- Right half of a toy chameleon's coiled tail, which wags 20° each way. The left half joins it on the centre plane.
- Datum: the vertical swing axis, heights from the floor.
- Lower bearing: a 4.2 mm hole from 24.3 to 27.4 mm, open upward. Upper bearing: a 4.3 mm hole, open downward at 42.9 mm.
- A drive link pushes the tail from the right: its eye is 2 mm thick with a 4.6 mm throat, from which it flares 23° each way, 11.8 mm from the axis at 38.5 mm height. The link must not slip off. It pushes with about 1.4 N.
- The tail leaves through an opening 14.4 mm each side of centre, 26.6 to 44 mm high, which ends 16 mm behind the axis at the centre and, as the rump is round, 12 mm behind it at the sides. At 70 mm height the body ends 7 mm behind the axis.
- Room: 100 mm behind the axis, 110 mm high.
- Worst load: 20 N upward at the tail's end.
- 150,000 a year.

Two 4 mm stubs, split between the tail's halves, carry the tail. With the coil ending 72 mm behind the axis, a 20 N lift puts 20 × 72 / 18.8 = 77 N on each stub. At the upper one, 2.2 mm out, that is about 27 MPa, which ABS stands.

The joint face is also the mould's parting, so everything draws sideways. The stem and the outer turn are hollow with 1.7 mm walls. The inner turns stand on a web, which is cored out from behind. Solid above that core, they would be over 5 mm thick, three times the walls, show sink marks and take far longer to cool. So the room is carried on under them, which leaves 1.7 mm walls there too. Only the last quarter turn stays solid, as the mould's steel in it would be about 1 mm wide at most. It is up to 3.5 mm thick above the core, so a slight sink may show there, but it runs down into the web within 4 mm. Three small spigots line the halves up for cement.

The link's arm is a tapered post, 4.3 mm at its root and about 4.0 mm in the eye, so the eye has room as the arm swings through its arc. A thicker collar stiffens its first part. A pilot hole in its end takes a 2 mm wafer-head screw, which keeps the link on.

The part in CadQuery (millimetres):

```python
"""Tail right, drawn flat: X runs forward, with the swing axis at X = -96; Y is the height from the floor; Z points right from the centre plane."""

import cadquery as cq
from math import copysign, cos, dist, pi, radians, sin, tan

WALL = 1.7
TAPER = 0.8
SMALL_SCREW = 2.0
PILOT = 0.8
WAFER_L = 6
FORK_Z = 22.6
TAIL_X, TAIL_SWING, TAIL_CENTRE, TAIL_STUB, TAIL_ARM_Z = -96, 20, (-135, 70), 4.0, 38.5
TAIL_STEM = [(-91, 27.6, 42.5, 5), (-100, 27.6, 42.7, 6.5), (-109, 27.4, 43.2, 8.5), (-118, 27, 44, 9.6), (-127, 26.8, 45, 10)]
TAIL_SPIRAL = [(0, 42.6, 10), (45, 37.5, 10), (90, 33.3, 10), (180, 28, 9.8), (270, 25.5, 9.4), (360, 23.6, 8.8), (450, 20.6, 8.3), (540, 17.6, 7.9),
               (720, 13.8, 7.3), (900, 9.4, 7), (1050, 6.4, 6.6), (1140, 4.8, 4), (1260, 2.4, 4), (1410, 0.8, 4), (1500, 0.6, 4)]
TAIL_WEB, TAIL_PEGS = 4.8, [(-113, 35.2), (-135, 70), (-140, 92.5)]


def polar(start, reach, angle):
    return start[0] + reach * cos(radians(angle)), start[1] + reach * sin(radians(angle))


TAIL_THROW = 4.2
TAIL_ARM = TAIL_THROW / sin(radians(TAIL_SWING))
TAIL_PIN = 4.3
TAIL_ARM_END = TAIL_ARM + 2.6
Y = cq.Vector(0, 1, 0)
Z = cq.Vector(0, 0, 1)


def pin(at, d, length, way=Z):
    return cq.Solid.makeCylinder(d / 2, length, cq.Vector(*at), way)


def peg(at, d, length, way=Z, draft=TAPER):
    """A round boss or hole, d across at its start, that narrows by the draft."""
    return cq.Solid.makeCone(d / 2, d / 2 - length * tan(radians(draft)), length, cq.Vector(*at), way)


def pilot(at, screw, depth, way=Z):
    return peg(at, PILOT * screw, depth, way)


def last_at(values, x):
    """The index of the last of the rising values that is not above x."""
    return sum(value <= x for value in values) - 1


def smooth(rows, x):
    """The sizes at x, on curves that pass through the rows and never overshoot them."""
    k = min(max(last_at([row[0] for row in rows], x), 0), len(rows) - 2)
    step = rows[k + 1][0] - rows[k][0]
    t = (x - rows[k][0]) / step

    def slope(j, i):
        p, q = ((rows[n + 1][i] - rows[n][i]) / (rows[n + 1][0] - rows[n][0]) for n in (max(j - 1, 0), min(j, len(rows) - 2)))
        return 2 * p * q / (p + q) if p * q > 0 else 0

    return [(1 + 2 * t) * (1 - t) ** 2 * rows[k][i] + t * t * (3 - 2 * t) * rows[k + 1][i] + step * t * (1 - t) * ((1 - t) * slope(k, i) - t * slope(k + 1, i))
            for i in range(1, len(rows[0]))]


def arch(x, y0, y1, crown, base, top, n0, n1, spans=16):
    """Half a section across X, from y1 over its crown to y0. n: 2 is an ellipse, 4 nearly square. Its feet lean in for draft."""
    high = top - base
    lean = min(abs(high) * tan(radians(2)), 0.3 * (y1 - crown), 0.3 * (crown - y0))
    fine = []
    for k in range(241):
        t = pi * k / 240
        half, n = (y1 - crown, n1) if k < 120 else (crown - y0, n0)
        rise = abs(sin(t)) ** (2 / n) if 0 < k < 240 else 0
        fine.append((crown + (half - lean * rise) * copysign(abs(cos(t)) ** (2 / n), cos(t)), base + high * rise))
    run = [0]
    for a, b in zip(fine, fine[1:]):
        run.append(run[-1] + dist(a, b))
    spots = [(last_at(run, run[-1] * k / spans), run[-1] * k / spans) for k in range(1, spans)]
    between = [[a + (b - a) * (s - run[i]) / (run[i + 1] - run[i]) for a, b in zip(fine[i], fine[i + 1])] for i, s in spots]
    points = [cq.Vector(x, *p) for p in (fine[0], *between, fine[-1])]
    ways = [cq.Vector(0, -lean, way * high).normalized() * (run[-1] / spans) for way in (1, -1)]
    curve = cq.Edge.makeSpline(points, tangents=ways, parameters=list(range(spans + 1)), scale=False)
    return cq.Wire.assembleEdges([curve, cq.Edge.makeLine(points[-1], points[0])])


def tail_form(wall=0.0):
    """Half of the coiled tail on its web; the room inside ends a quarter turn before the coil does."""
    ribs = [((x, low), 90, top - low, high) for x, low, top, high in TAIL_STEM]
    for angle in range(0, 1051 if wall else 1141, 15):
        (outer, high), (inner, _) = smooth(TAIL_SPIRAL, angle), smooth(TAIL_SPIRAL, angle + 360)
        ribs.append((polar(TAIL_CENTRE, outer, -90 - angle), 90 - angle, outer - inner - 0.6, high))
    if wall:
        ribs[0] = ((TAIL_STEM[0][0] - wall, TAIL_STEM[0][1]), *ribs[0][1:])
    sections = [
        arch(0, wall, wide - wall, wide / 2, -1 - wall / 2, high - wall, 2.6, 2.6, 10).moved(
            cq.Location(cq.Vector(*start, 0), Z, way - 90)
        )
        for start, way, wide, high in ribs
    ]
    form = cq.Workplane(obj=cq.Solid.makeLoft(sections)).union(
        peg((TAIL_CENTRE[0] - 1, TAIL_CENTRE[1] - 1, -2 - wall), 42 - 2 * wall, TAIL_WEB + 2, draft=2)
    )
    if wall:
        room = (
            cq.Workplane("XY", origin=(TAIL_CENTRE[0] - 6, TAIL_CENTRE[1] - 9, -3))
            .rect(6 - TAIL_CENTRE[0], 129 - TAIL_CENTRE[1], centered=False)
            .extrude(8, taper=2)
            .intersect(peg((*TAIL_CENTRE, -2.5), 43.4, TAIL_WEB - wall + 2.5, draft=2))
        )
        form = form.union(room)
    return form


top = TAIL_STEM[0][2]
half = (
    tail_form()
    .union(pin((TAIL_X, FORK_Z + WALL + 0.1, 0), TAIL_STUB, 4.4, Y))
    .union(pin((TAIL_X, top - 1, 0), TAIL_STUB, 5, Y))
)

# the arm that the link rocks
half = (
    half.union(peg((TAIL_X, TAIL_ARM_Z, 2), TAIL_PIN, TAIL_ARM_END - 2))
    .union(peg((TAIL_X, TAIL_ARM_Z, 2), TAIL_PIN + 1.1, 6.6))
    .cut(pilot((TAIL_X, TAIL_ARM_Z, TAIL_ARM_END), SMALL_SCREW, WAFER_L + 1, -Z))
)

half = half.cut(cq.Workplane("XY", origin=(-200, 0, -5)).box(200, 120, 5, centered=False))
half = half.cut(tail_form(WALL))

middle = tail_form(WALL / 2)
for x, z in TAIL_PEGS:
    half = half.union(cq.Workplane(obj=peg((x, z, 0), 3.8, 12, draft=-TAPER)).intersect(middle))
    half = half.union(pin((x, z, 0), 1.8, 2, -Z))

result = half
```
